Our quadcopter holds its height by a pressure sensor on the flight board, and both light and the draught from the rotors upset it. Design a cover for the sensor that still lets slow changes of pressure through.

Take the sensor's centre on the board's top face as datum. The cover must shade a 4 mm square round it. The board's edges are 4.9 mm away to the side and 4.5 mm to the rear, and the shell's roof is about 11 mm above the board. Nothing presses on the cover, but it must stay on through crashes, and may touch the sensor only softly. One per craft, 200,000 a year, used dry.

Air has to reach the sensor slowly and from all sides, which is what open-cell foam does. The foam has to be black, since a pale one would let light through to the sensor. A moulded cap would need a vent, and a gust could blow straight into it. Closed-cell foam would seal the sensor off.

The piece is a plain block, 5 x 5 mm, so it covers the 4 mm square with 0.5 mm to spare on each side. It still leaves 2 mm of board to the nearest edge, so a block stuck on a little askew doesn't hang over. It is 3 mm thick. With 11 mm up to the roof it touches nothing above, so the shell can't press it onto the sensor.

It is cut from strip on a steel-rule die. The corners have a radius of 0.6 mm, since a bent rule can't make a sharp one. It is stuck to the board with a thin line of glue under its rim only, on the 0.5 mm outside the 4 mm square. Self-adhesive strip won't do, since its film would lie over the sensor's port and seal it. The block weighs only a few milligrams, so the rim is enough to hold it in a crash.

The model, in CadQuery:

```python
"""Barometer foam."""

import cadquery as cq

FOAM = (5, 3, 0.6)  # side, thickness, corner

side, thickness, radius = FOAM

result = (
    cq.Workplane("XY")
    .box(side, side, thickness, centered=(True, True, False))
    .edges("|Z")
    .fillet(radius)
)
```
